Two pawls make a hand chopper's blades turn one way only. Design the pawl. The datum is the drive's axis and the ratchet wheel's floor.

- It swings on a 5 mm pin at x 15.5, y 0, in a room 4.6 mm high, and pushes anticlockwise.
- The wheel, of acetal, has 12 inward teeth: roots at 22.5 mm radius, tips at 20.5 mm. The steep flanks lean forward 3.4 degrees from root to tip. A 45-degree cone opens the wheel's mouth as a lead-in: it cuts the teeth back from 1.5 mm up, and reaches 23.3 mm radius at 4.3 mm.
- A coil spring, 3.6 mm across, stands on a peg at x 8.6, y −6, from 1.85 to 3.5 mm high. The pawl must keep it on the peg, whose end is 1.5 mm above the floor.
- The spring's long leg leaves the lowest coil, runs 16 mm toward +y, and presses outward at about x 12.4. It must not slip under the pawl.
- A fixed collar of 6.8 mm radius is there as a stop, so that the nose can't swing out too far before the wheel is fitted.
- Load at the pin: 27 N. Make 1,000,000 a year.

The pawl works as a strut. Its nose lies 48 degrees round from the pin, so the push runs almost straight along the body. The nose copies the lean of the tooth's flank, and the load then draws it deeper into the tooth. At 4 mm thick it leaves 0.6 mm of the room's height, but its apron, 1.2 mm thick, meets the peg's end at 1.5 mm. Its free height is therefore 0.3 mm, which still lets it swing without jamming.

I mould it in PA6, which is tough and wears well against acetal. The eye has a 5.3 mm hole, for 0.15 mm of play a side.

The back is straight, at x 12.5, for the spring's leg to press on. A thin apron, 1.2 mm thick, runs from the eye across the end of the peg and traps the coil there. Its rounded end meets the collar, which limits the outward swing. Along the back a ledge of the same thickness, 1.5 mm wide and 12 mm long, passes under the long leg and keeps it from slipping off.

The model, in CadQuery:

```python
"""Pawl. The origin lies on the pin's axis, at the pawl's underside: the drive's axis is at x -15.5, and the wheel's floor 0.15 mm below."""

from math import atan2, cos, degrees, hypot, radians, sin
import cadquery as cq

play = 0.15
tooth_tip_r = 20.5
tooth_root_r = 22.5
tooth_lean = 3.4
pawl_r = 15.5
pawl_t = 4
pawl_pin_d = 5
pawl_reach = 48
pawl_eye_r = 4
pawl_back = 12.5
apron_t = 1.2
ledge_w, ledge_l = 1.5, 12  # the apron runs on along the pawl's back, under the spring's long leg
wire_d = 0.4
wire_r = 1.6
peg_y = -6
collar_r = 6.8


def polar(r, angle):
    return r * cos(radians(angle)), r * sin(radians(angle))


peg_x = collar_r + wire_d / 2 + wire_r

# Its nose pushes the ratchet wheel, and its spring presses on its straight back. The apron keeps the spring on its peg,
# and meets the cover's collar, so that the nose stays inside the wheel's lead-in
nose, heel = polar(tooth_root_r - 0.2, pawl_reach), polar(tooth_tip_r - 0.3, pawl_reach + tooth_lean + 0.3)
peg = (peg_x - pawl_r, peg_y)
arm = (
    cq.Workplane("XY", origin=(-pawl_r, 0, 0))
    .polyline([(pawl_back, 0), (pawl_r + pawl_eye_r - 0.1, 0), nose, (pawl_back, heel[1])])
    .close()
    .extrude(pawl_t)
    .edges("|Z").edges(">Y")
    .fillet(0.25)
    .edges("|Z")
    .edges(cq.selectors.NearestToPointSelector((pawl_back - pawl_r, heel[1], pawl_t / 2)))
    .fillet(0.5)
)
eye = cq.Workplane("XY").circle(pawl_eye_r).extrude(pawl_t)

apron_w = 2 * (hypot(peg_x, peg_y) - collar_r)
apron = (
    cq.Workplane("XY")
    .center(peg[0] / 2, peg[1] / 2)
    .slot2D(hypot(*peg) + apron_w, apron_w, degrees(atan2(peg[1], peg[0])))
    .extrude(apron_t)
)
ledge = (
    cq.Workplane("XY")
    .center(pawl_back - pawl_r, ledge_l / 2)
    .rect(2 * ledge_w, ledge_l)
    .extrude(apron_t)
)

pin_hole = cq.Workplane("XY").circle(pawl_pin_d / 2 + play).extrude(pawl_t)
pawl = arm.union(eye).union(apron).union(ledge).cut(pin_hole)

result = pawl
```
